The work surface of a biosafety cabinet is a loose tray that one person lifts out for cleaning.

Datum: mid-width, the rear wall's face, and the flat tops of the tray's supports.

- Space: 1,232 mm between side walls, 471 mm from the rear wall to the front grille. The grille's top is 9.5 mm above the supports; the tray's rim should be about level with it.
- Supports: three, each 30 mm wide, centred near 515 mm left, 15 mm left and 485 mm right. They run from 160 to 420 mm in front of the wall. A ledge along the rear wall, 24 mm deep, lies 1 mm below their tops.
- Load: 23 kg anywhere.
- It holds a 3 litre spill, and has no corners that trap dirt.
- Two lifting knobs, on M4 screws, go at the front corners.
- Mass: 10 kg at most. Cleaned with ethanol.
- 400 a year; only a simple tool can be paid for.

Spill and cleaning call for one seamless piece with round corners, so the tray is pressed from a 1.5 mm sheet of 304 in one stroke. A dish only 10 mm deep, with 45° walls and large corner radii, keeps the tool simple. The dish floor is 1,128 x 373 mm and holds about 4.3 litres.

The tray is 1,220 x 465 mm, with 6 mm free at each side and 3 mm at front and rear, so it lifts out without jamming. The dish rests on the supports, which puts the rim 11.5 mm above them, 2 mm over the grille.

Rim and floor work together as a beam, with an inertia of about 9,700 mm⁴. 225 N spread across the tray's depth, midway between supports 470 mm apart, gives 26.4 N·m and about 24 MPa. A short skirt turns the outer edge down to 0.5 mm above the rear ledge, which stops the tray from tipping under a load at the back.

The mass is about 7 kg. Two 4.5 mm holes in the front corners of the rim take the knobs' screws, outside the dish.

CAD program (build123d, mm):

```python
"""Work tray.

The origin is the middle of the tray, level with the rim's top: 235.5 in front of the rear wall's face
and 11.5 above the supports. Y points to the rear. TRAY_Y alone counts from the cabinet's back, 130 behind that face.
"""

from math import pi, tan
from build123d import *

SIDES = (-1, 1)
CUT = Mode.SUBTRACT
T = 1.5
TRAY_HALF = 610
TRAY_Y = (-598, -133)
DISH = 10
TRAY_RIM = 36
TRAY_SIZE = (2 * TRAY_HALF, TRAY_Y[1] - TRAY_Y[0])
KNOBS = [Pos(side * (TRAY_HALF - 20), -TRAY_SIZE[1] / 2 + 20, 0) for side in SIDES]


def holes(places, d, depth=5, frame=Pos()):
    with Locations([frame * place for place in places]):
        Hole(d / 2, depth)


def tray_form(t):
    """All that lies under a face t below the tray's top: a rim with a skirt round a shallow dish."""
    length, width = TRAY_SIZE
    with BuildPart() as form:
        with BuildSketch(Plane.XY.offset(-t)):
            RectangleRounded(length - 2 * t, width - 2 * t, 16 - t)
        extrude(amount=t - 40)
        fillet(form.edges().group_by(Axis.Z)[-1], 6 - t)
        rim = TRAY_RIM - t * tan(pi / 8)
        for inward, z in ((rim, -t), (rim + DISH, -t - DISH)):
            with BuildSketch(Plane.XY.offset(z)):
                RectangleRounded(length - 2 * inward, width - 2 * inward, TRAY_RIM + 40 - inward)
        loft(ruled=True, mode=CUT)
        flats = form.faces().filter_by(Plane.XY).sort_by(Axis.Z)
        fillet(flats[-1].inner_wires()[0].edges(), 8 - t)
        fillet(form.faces().filter_by(Plane.XY).sort_by(Axis.Z)[1].edges(), 6.5 + t)
    return form.part


with BuildPart() as tray:
    add(tray_form(0))
    add(tray_form(T), mode=CUT)
    split(bisect_by=Plane.XY.offset(-DISH - T - 0.5))
    holes(KNOBS, 4.5)

result = tray.part
```
